Each side of a tilting camera cradle is a pair of arms, 18 mm apart, so 20 are needed a year, all alike. From the tilt axis, each arm fits a pivot with a 15 mm spigot and three M3 screws on a 22.6 mm circle, the first one straight up. A camera tray is held by M3 screws 13 mm below the axis and 13 mm ahead of and behind it. Spacers of 12 mm diameter with M5 screws join the pair at 57 mm fore and aft, 37 mm up, and at 111 mm, 48 mm up. A 4 mm locking pin enters 19 mm below the axis. Fixed plates stand 24 to 27 mm ahead of and behind the axis, with their tops 17 mm below it, and the cradle tilts 30° down and 60° up between them. The drive can give 11 N m. It is used outdoors.

Two thin plates with spacers make a stiff arm from flat stock, so each is 2 mm aluminium 6061-T6, laser cut, tumbled and anodised black.

The centre is a lobe of 23 mm radius. It carries pivot, tray and lock holes, and turns between the fixed plates with 6.4 mm to spare on each side, at the inner corners of their tops. From it grows a curved band 32 mm wide that runs through all four spacers. Its middle lies 33 mm above the axis: at 60° of tilt its lower edge then passes the fixed plates' corners by 3 mm. A band level with the axis would strike them. Radii of 5 mm ease the necks between lobe and band.

The lock hole sees the most load, when the drive runs against the pin: 11 N m / 19 mm = 579 N, or 72 MPa on the hole's edge in 2 mm sheet. The tray's two screws see 11 N m / 26 mm = 423 N each, or 70 MPa. Both are well below the alloy's yield. The pivot's hole is 15.15 mm for a 15 mm spigot. The lock hole is drilled to 4.1 mm, because it sets the play of the locked cradle.

CAD program (CadQuery, mm):

```python
"""Arm plate."""

import math
import cadquery as cq

M3_CLEAR = 3.4
M5_CLEAR = 5.5
SHOULDER_D = 15
SLIP = 0.1
LOCK_PIN = 4
TILT_LOCK = (0, -19)
ARM_T = 2
ARM_W = 32
LOBE_R = 23
NECK_R = 5
ARM_TIP, ARM_MIDDLE = (111, 48), 33
ARM_SPACERS = [(-111, 48), (-57, 37), (57, 37), (111, 48)]
HUB_BOLT_R = 11.3
TRAY_Z = -13
TRAY_SCREW_Y = 13


def ring(radius, count, start=0):
    return [(radius * math.cos(math.radians(start + 360 * k / count)), radius * math.sin(math.radians(start + 360 * k / count))) for k in range(count)]


def both_sides(points):
    return [(side * x, *rest) for side in (1, -1) for x, *rest in points]


HUB_BOLTS = ring(HUB_BOLT_R, 3, 90)
TRAY_SCREWS = both_sides([(TRAY_SCREW_Y, TRAY_Z)])
PILOT_PLAY = 0.15  # of a cut hole round a shaft's pilot
PILOT_HOLE = SHOULDER_D + PILOT_PLAY

# The arm sweeps along an arc through both tips and the middle
tip_x, tip_y = ARM_TIP
rise = tip_y - ARM_MIDDLE
sweep_r = (tip_x**2 + rise**2) / (2 * rise)
half_w = ARM_W / 2
dx = half_w * tip_x / sweep_r
dy = half_w * (sweep_r - rise) / sweep_r

arm = (
    cq.Workplane("XY")
    .moveTo(-tip_x - dx, tip_y - dy)
    .threePointArc((0, ARM_MIDDLE - half_w), (tip_x + dx, tip_y - dy))
    .threePointArc((tip_x + dy, tip_y + dx), (tip_x - dx, tip_y + dy))
    .threePointArc((0, ARM_MIDDLE + half_w), (-tip_x + dx, tip_y + dy))
    .threePointArc((-tip_x - dy, tip_y + dx), (-tip_x - dx, tip_y - dy))
    .close()
    .extrude(ARM_T)
    .union(cq.Workplane("XY").circle(LOBE_R).extrude(ARM_T))
)
arm = (
    arm.edges("|Z")
    .edges(cq.selectors.BoxSelector((-LOBE_R, 1, -1), (LOBE_R, LOBE_R, ARM_T + 1)))
    .fillet(NECK_R)
)
arm = (
    arm.faces(">Z")
    .workplane(origin=(0, 0, ARM_T))
    .pushPoints([(0, 0)])
    .hole(PILOT_HOLE)
    .pushPoints(ARM_SPACERS)
    .hole(M5_CLEAR)
    .pushPoints(HUB_BOLTS + TRAY_SCREWS)
    .hole(M3_CLEAR)
    .pushPoints([TILT_LOCK])
    .hole(LOCK_PIN + SLIP)
)

result = arm
```
